This flange is the output face of a heavy robot's last axis. Any tool bolts onto it. Make it for 400 robots a year.

Datum: the reducer's output face, z outward, angles from the dowel.
- Reducer: turning carrier 175.9 across, with twelve M10 threads, 20 deep, on a 150 circle, 15° off the dowel. Its fixed case, 196 across, ends at z = -5.
- Tool side, at z = 20: ISO 9409-1-200. Pilot 125 H7, at least 6 deep; eleven M12 and one 12 mm dowel, 30° apart on a 200 circle.
- Two fixed posts stand beside the flange, 122 from the axis at their nearest.

Loads: 700 kg with its centre 195 ahead of the tool face, or a tub of 5,000 N at 401, which bends it with 2,000 N m. The drive's peak torque is 4,000 N m. Tools are changed in the plant, and salt water reaches the rim.

The standard fixes the pilot and holes in front and the reducer the back; my work is to fit both bolt circles into 20 mm.

I turn the flange from C45 bar, 230 across, which clears the posts by 7. A rim reaches 3 back over the carrier and centres on it with a recess of 176. That rim also gives the eleven M12 threads 23 of length, as they lie outside the carrier. It turns 2 clear of the fixed case. The threads are open at the back, so a tool's screws must reach in no more than 23, or they can run into the case.

The twelve M10 screws sit in counterbores of 17.5, 11 deep, and their heads end below the tool face. They clamp 9 mm of steel. At peak each has to hold 4,000 / (0.075 × 12) = 4.4 kN by friction, and an M10 of class 12.9 clamps with over 45 kN, enough for 6.7 at a friction of 0.15. That takes degreased faces between flange and carrier: left oily, at 0.10, they hold 4.5, with nothing to spare.

The pilot is 125, 7 deep, with a bore of 60 behind it to save weight. The dowel hole is reamed in the same set-up as the threads are drilled. The flange is blackened, which holds off salt water only while it is kept oiled.

The part in build123d (millimetres):

```python
"""Tool flange. Here x runs outward along the axis: the reducer's output face lies at x = 280, the tool face at x = 300, and the dowel on +z."""

import math
from collections import namedtuple
from build123d import *

Holes = namedtuple("Holes", "side level points d depth thread pitch ream lean", defaults=(0, 0, False, Location()))
Seat = namedtuple("Seat", "side level d depth centre", defaults=((0, 0),))
PITCH = {3: 0.5, 4: 0.7, 5: 0.8, 6: 1, 8: 1.25, 10: 1.5, 12: 1.75, 16: 2, 20: 2.5, 24: 3}
CLEAR = {3: 3.4, 4: 4.5, 5: 5.5, 6: 6.6, 8: 9, 10: 11, 12: 13.5, 16: 17.5, 20: 22, 24: 25}
LEAD_IN = 1
SQUEEZE = 0.2  # of O-rings and flat rubber


def polar(radius, angle, centre=(0, 0)):
    return centre[0] + radius * math.cos(math.radians(angle)), centre[1] + radius * math.sin(math.radians(angle))


def circle_of(count, diameter, first=0, centre=(0, 0), without=()):
    return [polar(diameter / 2, first + 360 * k / count, centre) for k in range(count) if k not in without]


def clear(side, level, points, m, depth):
    return Holes(side, level, points, CLEAR[m], depth)


def tapped(side, level, points, m, thread, depth=0, pitch=0):
    return Holes(side, level, points, m, depth or thread + 3 * (pitch or PITCH[m]), thread, pitch or PITCH[m])


def reamed(side, level, points, d, depth):
    return Holes(side, level, points, d, depth, ream=True)


FLANGE = 300
SEAL_LEAD = 5
FLANGE_D, FLANGE_PILOT, FLANGE_CIRCLE = 230, 125, 200
FLANGE_BOLTS, FLANGE_DOWEL = circle_of(12, FLANGE_CIRCLE, 90, without=(0,)), [polar(FLANGE_CIRCLE / 2, 90)]  # ISO 9409-1-200-11-M12: the dowel takes the twelfth place
J6_FACE = 280
TOOL_FLANGE_BOLTS = clear("+x", FLANGE - 11, circle_of(12, 150, 15), 10, FLANGE - 11 - J6_FACE)
GROOVE_W = {2: 2.5, 3: 4, 4: 5}


def spot(side, level, point=(0, 0)):
    u, v = point
    return Vector({"x": (level, u, v), "y": (u, level, v), "z": (u, v, level)}[side[-1]])


def way(side):
    return spot(side, -1 if side[0] == "-" else 1)


def facing(side, level, centre=(0, 0), turn=0):
    """A place on a face, with z out of it."""
    return Plane(spot(side, level, centre), x_dir=spot(side, 0, (1, 0)), z_dir=way(side)).location * Rot(0, 0, turn)


def outline_of(bends):
    """Joins arcs (start, middle, end) and plain corners by straight lines."""
    edges = []
    for bend, following in zip(bends, bends[1:] + bends[:1]):
        if len(bend) == 3:
            edges.append(Edge.make_three_point_arc(*bend))
        if (bend[-1] - following[0]).length > 1e-6:
            edges.append(Edge.make_line(bend[-1], following[0]))
    return Face(Wire(edges))


def rounded(points):
    """A polygon of (u, v) or (u, v, corner radius)."""
    bends = []
    for before, here, after in zip(points[-1:] + points[:-1], points, points[1:] + points[:1]):
        corner, radius = Vector(*here[:2]), here[2] if len(here) > 2 else 0
        if not radius:
            bends.append((corner,))
            continue
        a, b = ((Vector(*p[:2]) - corner).normalized() for p in (before, after))
        half = math.acos(a.dot(b)) / 2
        bends.append((corner + a * (radius / math.tan(half)), corner + (a + b).normalized() * (radius / math.sin(half) - radius), corner + b * (radius / math.tan(half))))
    return outline_of(bends)


def disc(diameter, centre=(0, 0)):
    return Face(Wire.make_circle(diameter / 2, Plane((*centre, 0))))


CUT = Mode.SUBTRACT


def section(axis, level):
    return {"x": Plane.YZ.offset(level), "y": Plane.XZ.offset(-level), "z": Plane.XY.offset(level)}[axis]


def pad(axis, sketch, start, end, edge=0, mode=Mode.ADD):
    """Extrudes a sketch along an axis, with its rims rounded by edge."""
    with BuildPart() as feature:
        extrude(section(axis, min(start, end)) * sketch, amount=abs(end - start), dir=way("+" + axis))
        if edge:
            ends = feature.faces().filter_by(section(axis, 0))
            fillet(ends.edges(), edge)
    add(feature.part, mode=mode)


def spin(axis, profile, centre=(0, 0), mode=Mode.ADD):
    """Revolves a profile of (radius, place along the axis) or (radius, place, corner radius)."""
    with BuildPart() as feature:
        revolve(Plane.XZ * rounded(profile), Axis.Z)
    add(facing("+" + axis, 0, centre) * feature.part, mode=mode)


def stepped(outside, inside=None, edge=0.5, lead=None):
    """The profile of a turned piece. Each side is: start, then diameter and end of each step. Outer corners are chamfered; lead is the diameter and place at which a seal's lead-in ends."""
    def stairs(steps):
        return [(d / 2, z) for d, a, b in zip(steps[1::2], steps[::2], steps[2::2]) for z in (a, b)]

    loop, profile = stairs(outside) + stairs(inside or (outside[0], 0, outside[-1]))[::-1], []
    for before, here, after in zip(loop[-1:] + loop[:-1], loop, loop[1:] + loop[:1]):
        a, b = Vector(*here) - Vector(*before), Vector(*after) - Vector(*here)
        if lead and here[1] == lead[1] and here[0] > lead[0] / 2:
            profile += [(here[0], here[1] - SEAL_LEAD), (lead[0] / 2, here[1])]
        elif edge and here[0] and a.cross(b).Z > 0 and min(a.length, b.length) > 2 * edge:
            profile += [tuple(Vector(*here) - a.normalized() * edge)[:2], tuple(Vector(*here) + b.normalized() * edge)[:2]]
        else:
            profile.append(here)
    return profile


def tap_drill(holes):
    return round(holes.d - holes.pitch, 1)


def places(holes, lift=0):
    return [holes.lean * facing(holes.side, holes.level, p) * Pos(0, 0, lift) for p in holes.points]


def drill(*patterns):
    """Drilled, tapped and reamed holes, each with the drill's point."""
    tools = []
    for holes in patterns:
        r = tap_drill(holes) / 2 if holes.depth > holes.thread else holes.d / 2
        thread = [(holes.d / 2, -holes.thread), (r, -holes.thread)] if 0 < holes.thread < holes.depth else []
        with BuildPart() as tool:
            spin("z", [(0, 0), (holes.d / 2, 0), *thread, (r, -holes.depth), (0, -holes.depth - 0.6 * r)])
        tools += [place * tool.part for place in places(holes)]
    add(tools, mode=CUT)


def bore(*seats):
    """Bored seats and spot faces; a seat has its lead-in."""
    tools = []
    for seat in seats:
        r = seat.d / 2
        mouth = [(r + LEAD_IN, 0), (r, -LEAD_IN)] if seat.depth > 3 else [(r, 0)]
        with BuildPart() as tool:
            spin("z", [(0, 0), *mouth, (r, -seat.depth), (0, -seat.depth)])
        tools.append(facing(seat.side, seat.level, seat.centre) * tool.part)
    add(tools, mode=CUT)


def groove(*grooves):
    for g in grooves:
        with Locations(facing(g.side, g.level)):
            pad("z", disc(g.bore + 2 * GROOVE_W[g.cord]) - disc(g.bore), 0, (SQUEEZE - 1) * g.cord, mode=CUT)


def turned(profile, holes=(), axis="z", grooves=()):
    with BuildPart() as piece:
        spin(axis, profile)
        groove(*grooves)
        for pattern in holes:
            drill(pattern)
    return piece.part


TOOL_FLANGE = (J6_FACE - 3, FLANGE_D, FLANGE), (J6_FACE - 3, 176, J6_FACE, 60, FLANGE - 7, FLANGE_PILOT, FLANGE)
TOOL_FLANGE_SINKS = [Seat("+x", FLANGE, 17.5, FLANGE - TOOL_FLANGE_BOLTS.level, p) for p in TOOL_FLANGE_BOLTS.points]
TOOL_FLANGE_HOLES = [TOOL_FLANGE_BOLTS, tapped("+x", FLANGE, FLANGE_BOLTS, 12, 23, 23), reamed("+x", FLANGE, FLANGE_DOWEL, 12, 23)]
casting = turned(stepped(*TOOL_FLANGE), axis="x")
seats = TOOL_FLANGE_SINKS
holes = TOOL_FLANGE_HOLES
grooves = ()

with BuildPart() as piece:
    add(casting)
    bore(*seats)
    groove(*grooves)
    drill(*holes)

result = piece.part
```
